A washing drone draws its motors' cooling air through the front of its body. We need the piece that guards this intake and holds a 4 mm foam filter against the wall. The dealer should free the filter with one screw.

Measure from the middle of the wall's top edge, x across and y up the wall. Two air openings, 34 x 12 mm, are centred at (±24, −30.5). The wall is 2 mm thick, with an M3 nut at (0, −28) and 3.4 mm holes at (±45, −27). The flat pad round them is 101 mm wide and ends at y −41.

A camera housing sits above. Its lower edge runs at y −12 from x 25 outward, steps to −16.5 between x 21 and 15.5, and drops to −22 within x 13.5, the same on both sides. Stay within 12 mm of the wall. Expect spray, detergent and years of sun. 4,000 a year.

Sun and detergent point to ASA, and the mesh to moulding: pins in the cavity form its holes, so there is no wire mesh to cut and fix. Everything draws straight off the wall, without slides. The screw's boss comes within 0.15 to 0.3 mm of the upper rim, and so thin a blade of steel between them would break. A web 5 mm wide therefore joins the two, and the steel beside it starts about 1 mm thick. Another, 3 mm wide, joins each peg to the rim beside it, where the steel would otherwise run out to a feather edge; all three end level with the rim's back.

The piece is 6 mm deep with a 1.5 mm rim. Its mesh is 1.1 mm thick and lies 3 mm off the wall, so it squeezes the 4 mm foam and holds it without glue. Holes of 2.3 mm at 3.3 mm pitch leave 1 mm webs. Upright bars, 5 mm wide and 11.5 mm at the screw, stand before the mesh and stiffen it. The 78 holes open about 390 mm², roughly half the area of the wall's openings. But 18 of them, in the upper rows, face solid wall, and others are partly covered: only about 260 mm², a third of the openings' area, lies straight before these, and the rest of the air must pass sideways through the foam. That is the price of the fine mesh, and airflow needs a test.

Two tapered pegs enter the side holes and locate the piece, so one recessed M3 screw in the middle is enough. The top edge follows the camera housing with a 0.3 mm gap.

The model, in CadQuery:

```python
"""Grille. Upright bars stand before a moulded mesh."""

import math
import cadquery as cq

SHELL_WALL = 2
NOSE_HALF = 65
VISOR_TOP = 6
NOSE_ROOT = [(13.5, -22, 2.8), (15.5, -16.5, 2.8), (21, -16.5, 2.8), (25, -12, 2.8), (NOSE_HALF, -12, 4), (NOSE_HALF, VISOR_TOP, 2)]
GRILLE_HALF = 48
GRILLE_LOW = -39
GRILLE_CHIN = -42.5
GRILLE_T = 6
WINDOW_SILL, MESH_HOLE, MESH_PITCH, MESH_Z = -36.4, 2.3, 3.3, (3, 4.1)
GRILLE_WINDOWS = [(9, 2, 3), (22.2, 3, 5), (37, 3, 6)]  # middle, and the mesh's columns and rows
GRILLE_SCREW, GRILLE_PEGS = (0, -28), [(-45, -27), (45, -27)]  # in the middle under the camera housing, and at the two sides
GRILLE_WEBS = [(0, -25, 2.5, 2), (-46, -27, 1.2, 1.5), (46, -27, 1.2, 1.5)]  # middle and half sizes; they join boss and pegs to the rim, so that no thin steel stands between


def tan(a):
    return math.tan(math.radians(a))


def outline(corners, z, inset=0.0):
    """A wire at height z round anticlockwise corners (x, y, radius), moved inward by inset."""
    spots, arcs = [cq.Vector(c[0], c[1], z) for c in corners], []
    for k, (_, _, radius) in enumerate(corners):
        a, b = (spots[k] - spots[k - 1]).normalized(), (spots[(k + 1) % len(spots)] - spots[k]).normalized()
        turn = math.atan2(a.cross(b).z, a.dot(b))
        inward = cq.Vector(-a.y - b.y, a.x + b.x, 0).normalized()
        tip = spots[k] + inward * (inset / math.cos(turn / 2))
        if not radius:
            arcs.append([tip])
            continue
        hand = math.copysign(1, turn)
        r = max(radius - hand * inset, 0.2)
        reach = r * abs(math.tan(turn / 2))
        arcs.append([tip - a * reach, tip + inward * (hand * r * (1 / math.cos(turn / 2) - 1)), tip + b * reach])
    edges = []
    for before, arc in zip(arcs[-1:] + arcs, arcs):
        if (arc[0] - before[-1]).Length > 1e-6:
            edges.append(cq.Edge.makeLine(before[-1], arc[0]))
        if len(arc) == 3:
            edges.append(cq.Edge.makeThreePointArc(*arc))
    return cq.Wire.assembleEdges(edges)


def oblong(x0, x1, y0, y1, r=0):
    return [(x0, y0, r), (x1, y0, r), (x1, y1, r), (x0, y1, r)]


def mirrored(half):
    """Corners of the +x half, going up, and their mirror image."""
    return half + [(-c[0], *c[1:]) for c in reversed(half)]


def slab(corners, z0, z1, draft=0.0, inset=0.0):
    """A prism from z0 to z1 that narrows by draft away from z0."""
    wires = [outline(corners, z, inset + abs(z - z0) * tan(draft)) for z in sorted((z0, z1))]
    return cq.Workplane(obj=cq.Solid.makeLoft(wires, True))


def peg(d, z0, z1, at, draft):
    """A round boss or core pin, d across at z0, that narrows by draft toward z1."""
    h = abs(z1 - z0)
    axis = cq.Vector(0, 0, math.copysign(1, z1 - z0))
    return cq.Workplane(obj=cq.Solid.makeCone(d / 2, d / 2 - h * tan(draft), h, cq.Vector(*at, z0), axis))


def crowned(block, radius):
    """Rounds the edges of a block's uppermost face."""
    return block.faces(">Z").edges().fillet(radius)


GRILLE = mirrored([(35.5, GRILLE_CHIN, 2.6), (38.5, GRILLE_LOW, 1), (GRILLE_HALF, GRILLE_LOW, 2.6), (GRILLE_HALF, NOSE_ROOT[3][1] - 0.3, 2.6), *((x + 0.2, y - 0.3, 2.6) for x, y, _ in NOSE_ROOT[3::-1])])

back, front = MESH_Z
windows = [(s * x, WINDOW_SILL + rows * MESH_PITCH / 2, columns, rows) for x, columns, rows in GRILLE_WINDOWS for s in (-1, 1)]

body = crowned(slab(GRILLE, 0, GRILLE_T, 2), 0.8).cut(crowned(slab(GRILLE, 0, back, 2, 1.5), 0.8))

body = body.union(peg(8, back, 0, GRILLE_SCREW, 2))
for at in GRILLE_PEGS:
    body = body.union(peg(3.2, back, -SHELL_WALL, at, 2))
for x, y, a, b in GRILLE_WEBS:
    body = body.union(slab(oblong(x - a, x + a, y - b, y + b), back, 0, 2))

body = body.cut(peg(3.4, front, 0, GRILLE_SCREW, -1)).cut(peg(6.2, front, GRILLE_T, GRILLE_SCREW, -3))

mesh_hole = slab(oblong(-MESH_HOLE / 2, MESH_HOLE / 2, -MESH_HOLE / 2, MESH_HOLE / 2), front, back, 2).val()
for x, y, columns, rows in windows:
    w, h = columns * MESH_PITCH / 2, rows * MESH_PITCH / 2
    body = body.cut(slab(oblong(x - w, x + w, y - h, y + h, 0.8), front, GRILLE_T, -5, 0.2))
    mesh = (
        cq.Workplane("XY", origin=(x, y, 0))
        .rarray(MESH_PITCH, MESH_PITCH, columns, rows)
        .eachpoint(lambda loc: mesh_hole.moved(loc), True)
    )
    body = body.cut(mesh)

result = body
```
